Design the skeleton of a robot's upper arm. It holds one drive at the shoulder and a smaller one below, which twists the arm. Datum: where the shoulder roll axis Y (rearward) meets the arm's axis Z (up).

- Roll drive: its 92 mm flange bears on a plane at y 7 from the front. Its 75 mm housing passes on rearward. Six M4 screws on an 83 mm circle, unevenly spaced: at 45, 90 and 135° to either side of straight up.
- Twist drive: its 70 mm flange bears upward at z -146. Its 55 mm housing rises to z -106. Six M3 screws on a 62 mm circle, at 45, 90 and 135° to either side of straight ahead. Cables must be reached above it.
- Shells: two M3 screws at y 0, z -78 and -128, in faces at x ±35. Near the twist drive the shells leave a rounded room of 87 x 81 mm.
- Peak torque 204 N m about X or Y, 70 about Z.
- Indoors; 200 a year.

The roll drive needs an upright ring and the twist drive a level one. Two side cheeks join them and leave a window in front and behind, through which the twist drive's cables can be reached. The whole is milled from one block of 7075-T6.

The upright ring is 12 mm thick and the level one 10, enough for the drives' threads.

The cheeks are thinnest beside the twist drive's housing: 7.5 mm at y 0, and 26 mm deep. Torque about X bends them edgewise. Counting 7.5 mm throughout and taking off the M3 hole, the pair has a section modulus of about 1,460 mm³, so 204 N m gives at most 140 MPa.

The level ring starts as a 70 mm square. Its corners would lie 49.5 mm from the axis, outside the shell, so they are rounded to 16 mm at the back and 22 in front.

The part in CadQuery (millimetres):

```python
"""Upper arm frame. The ring of the shoulder roll drive, and a cage below it for the twist drive."""

import math
import cadquery as cq

ARM_TWIST = 186
PITCH = {2: 0.4, 2.5: 0.45, 3: 0.5, 4: 0.7, 5: 0.8, 6: 1, 8: 1.25}
LEAD_IN = 0.5

M = dict(d=92, can=75, circle=83, screw=4, gear=45, flange=6, face=44)
S = dict(can=55, circle=62, screw=3, gear=34, flange=6)
MOUNT_ANGLES = (45, 90, 135, 225, 270, 315)
CORNER = 6.5  # inside radius left by a 12 mm cutter


def seat(m):
    return m["gear"] + m["flange"]  # where the housing bears on its link


def polar(d, angles):
    return [(d / 2 * math.cos(math.radians(a)), d / 2 * math.sin(math.radians(a))) for a in angles]


ARM_HALF, ARM_POSTS = 35, [(0, -78), (0, -128)]

z, y = seat(S) - ARM_TWIST, seat(M) - M["face"]

# The ring, with tangents running down to the cage
radius = M["d"] / 2
a = math.atan2(-56, ARM_HALF) + math.acos(radius / math.hypot(ARM_HALF, 56))
touch = (radius * math.cos(a), radius * math.sin(a))
ring = (
    cq.Workplane("XZ", origin=(0, y, 0))
    .moveTo(-ARM_HALF, -56)
    .lineTo(ARM_HALF, -56)
    .lineTo(*touch)
    .threePointArc((0, radius), (-touch[0], touch[1]))
    .close()
    .moveTo(0, 0)
    .circle(M["can"] / 2)
    .extrude(-12)
    .faces("<Y")
    .edges(cq.selectors.RadiusNthSelector(0))
    .chamfer(LEAD_IN)
)
ring_screws = (
    cq.Workplane("XZ", origin=(0, y, 0))
    .pushPoints([(v, u) for u, v in polar(M["circle"], MOUNT_ANGLES)])
    .circle(M["screw"] / 2)
    .extrude(-12)
)
ring = ring.cut(ring_screws)

# The cage and its floor
cage = cq.Workplane("XY").box(2 * ARM_HALF, 26, -56 - z, centered=(True, False, False)).translate((0, y - 14, z))
plate = (
    cq.Workplane("XY", origin=(0, 0, z))
    .rect(2 * ARM_HALF, 2 * ARM_HALF)
    .extrude(10)
    .edges("|Z and <Y")
    .fillet(22)
    .edges("|Z and >Y")
    .fillet(16)
)
arm = ring.union(cage).union(plate)

# The bore that takes the twist drive's housing, with its lead-in and six tapped holes
floor = cq.Workplane("XY", origin=(0, 0, z))
arm = (
    arm.cut(floor.circle(S["can"] / 2).extrude(44))
    .faces("<Z")
    .edges(cq.selectors.RadiusNthSelector(-1))
    .chamfer(LEAD_IN)
)
# Threads from the seat inward; the core drill goes four pitches deeper
screws = floor.pushPoints([(v, u) for u, v in polar(S["circle"], MOUNT_ANGLES)])
arm = arm.cut(screws.circle(S["screw"] / 2).extrude(10))
arm = arm.cut(screws.circle((S["screw"] - PITCH[S["screw"]]) / 2).extrude(10 + 4 * PITCH[S["screw"]]))

# The window through the cage
window = (
    cq.Workplane("XY")
    .box(48, 2 * (y + 12), -64 - (z + 10))
    .edges("|Y")
    .fillet(CORNER)
    .translate((0, 0, (z + 10 - 64) / 2))
)
posts = cq.Workplane("YZ").pushPoints(ARM_POSTS).circle(3 / 2).extrude(ARM_HALF, both=True)
arm = arm.cut(window).cut(posts)

result = arm
```
